A battery lead runs along the outside of a waist belt and has to be held flat against it, so that sleeves and chair backs don't snag it. Design the clip that does this.

The belt is nylon webbing, 38 mm wide and 1.5 mm thick. With its centre line as datum, the lead runs parallel to it, 12 mm below, which leaves 7 mm to the belt's lower edge. The braided lead is 3.6 mm across and should be able to slide a little as the belt bends. The clip should not stand more than 6 mm off the belt or pass its edge. It sees sweat, rain and constant flexing, but only light tugs. Two per product, 4,000 a year.

On webbing, stitches hold better than glue or rivets and stay flexible, so the clip is made to be sewn on. It is a small bridge over the lead with a flat flange on each side, moulded in PA6, which a needle can go through at this thickness.

The tunnel is 3.8 mm wide and 3.6 mm high and is open toward the belt, so the lead lies on the soft webbing, which gives enough for it to slide. Walls, roof and flanges are all 1.2 mm, and the clip stands 4.8 mm high.

It is 13 mm wide, which gives two flanges of 3.4 mm for the seams and ends 0.5 mm inside the belt's edge. I keep it to 8 mm along the lead, so that it hardly stiffens the belt.

The model, in build123d:

```python
"""Cable guide. X runs along the lead, Y up across the belt and Z out from its face; the origin lies on that face under the lead, 12 mm below the belt's centre line."""

from build123d import *

LEAD_D = 3.6
CABLE_GUIDE = (8, 13, 1.2)


def pad(width, height, radius, z0, z1, draft=0, at=((0, 0),), angle=0, on=Plane.XY, mode=Mode.ADD):
    """Rounded rectangles extruded from z0 to z1; a positive draft narrows them on the way."""
    with BuildSketch(on.offset(z0)) as outline:
        with Locations(*at):
            RectangleRounded(width, height, radius, rotation=angle) if radius else Rectangle(width, height, rotation=angle)
    extrude(outline.sketch, z1 - z0, taper=draft, mode=mode)


length, width, wall = CABLE_GUIDE
with BuildPart() as clip:
    pad(length, width, 1, 0, wall)
    pad(length, LEAD_D + 2 * wall + 0.2, 0.5, 0, LEAD_D + wall, 1)
    pad(2 * length, LEAD_D + 0.2, 0, 0, LEAD_D, 1, mode=Mode.SUBTRACT)

result = clip.part
```
